- A toy quadcopter holds its height by air pressure. This piece shields the pressure sensor from the rotors' draught, but must let slow pressure changes through.
- Datum: centre of the sensor's top face.
- The sensor is 2.0 x 2.5 mm and 0.95 mm high, on a circuit board. Its vent, 0.3 mm across, lies at (0.4, 0.6) and must stay open.
- A plastic roof closes down 2.2 mm above the datum when the body is shut.
- The piece has to stay on the sensor while the body is open for repair.
- No load beyond the roof's pressure, which must be gentle on the sensor.
- 200,000 a year.

Air has to seep to the vent without gusts, which calls for foam with open cells; closed cells would seal it. The piece is a die-cut block of 4 x 4 mm, so it overhangs the sensor by 1.0 mm on two sides and 0.75 mm on the others.

It is 3.0 mm high and the roof squeezes it to 2.2 mm. That 27% keeps it in touch with both faces, so no draught passes over the top, and soft foam puts little force on the sensor. The strip that it is cut from carries adhesive only along one edge. This stripe must be 1.75 mm wide, since its outer 0.75 mm overhangs, and lie toward -y, away from the vent. It then grips 1.0 mm of the sensor, which holds the block when the roof is off, and misses the vent by 0.7 mm. The corners are rounded to 0.5 mm.

CAD program (build123d, mm):

```python
"""Barometer foam."""

from build123d import *

FOAM_W, FOAM_H, FOAM_R = 4, 3, 0.5  # open cells, with a stripe of adhesive that misses the vent; the roof squeezes it to 2.2

with BuildPart() as foam:
    with BuildSketch():
        RectangleRounded(FOAM_W, FOAM_W, FOAM_R)
    extrude(amount=FOAM_H)

result = foam.part
```
